- Small plate that carries one electronic module above a robot car. Several are chained end to end, each joint turning on one M4 screw.
- It must take any of three boards, laid crosswise: 15 mm along the plate and 33 across, 16 and 36, or 21 and 16. Two are held by 10 × 10 mm foam pads; the 16 mm one is glued.
- At either end the next plate may lie on top, reaching 6.5 mm round the shared screw.
- Worst load: a 5 N knock, 83 mm from the screw that holds the first plate, or 105 mm if pupils swing the chain out straight.
- Indoor use, 4,000 a year.

One pattern for all three boards keeps the kit simple, so the widest board sets the length. It takes 21 mm, and the neighbours' ends take up to 7 mm on each side, where they are plates of this same pattern, 35 mm in all. Holes 37 mm apart leave 1 mm free at each end of the board.

The ends are 14 mm round with 4.5 mm holes, which still pass an M4 screw freely. The middle widens to 18 mm, which gives the pad or the glue a broad seat. Overall the plate is 51 × 18 mm.

Thickness and ends follow from the knock. The 14 mm ends put the chain's tip 0.5 mm further out, so it is 5 × 83.5 = 418 N mm on (14 − 4.5) × t²/6. At 3 mm that is 29 MPa, above the 23 MPa of thin MDF. At 4 mm it is 16 MPa. With the chain straight, 5 × 105.5 = 528 N mm makes it 21, and no joint between plates slips to spare it, as they turn flat while the knock bends the plates up or down. Ends 13 mm round with 5 mm holes would miss that load, with 25 MPa against 23. So the plate is 4 mm MDF, cut by laser with no tooling.

CAD program (CadQuery, mm):

```python
"""Wing carrier."""

import math
import cadquery as cq

SIDES = (-1, 1)
PLATE = 4  # MDF
HOLE = 4.5  # for M4; no wider, as the ends bend across it
CARRIER_PITCH, CARRIER_END, CARRIER_MIDDLE = 37, 14, (16, 18)


def lozenge(ends, end_d, full, width):
    """Outline along x: round ends about the two x of ends, and the full width between the two x of full."""
    flanks = []
    for centre, corner, way in zip(ends, full, SIDES):
        run = abs(corner - centre)
        turn = math.atan2(width / 2, -run) - math.acos(end_d / 2 / math.hypot(run, width / 2))
        flanks.append((centre + way * end_d / 2 * math.cos(turn), end_d / 2 * math.sin(turn)))
    (x0, y0), (x1, y1) = flanks
    return (
        cq.Workplane("XY")
        .moveTo(x0, y0)
        .lineTo(full[0], width / 2)
        .lineTo(full[1], width / 2)
        .lineTo(x1, y1)
        .threePointArc((ends[1] + end_d / 2, 0), (x1, -y1))
        .lineTo(full[1], -width / 2)
        .lineTo(full[0], -width / 2)
        .lineTo(x0, -y0)
        .threePointArc((ends[0] - end_d / 2, 0), (x0, y0))
        .close()
    )


def about_zero(length):
    return -length / 2, length / 2


outline = lozenge(about_zero(CARRIER_PITCH), CARRIER_END, about_zero(CARRIER_MIDDLE[0]), CARRIER_MIDDLE[1])
plate = (
    outline
    .pushPoints([(x, 0) for x in about_zero(CARRIER_PITCH)])
    .circle(HOLE / 2)
    .extrude(PLATE)
)

result = plate
```
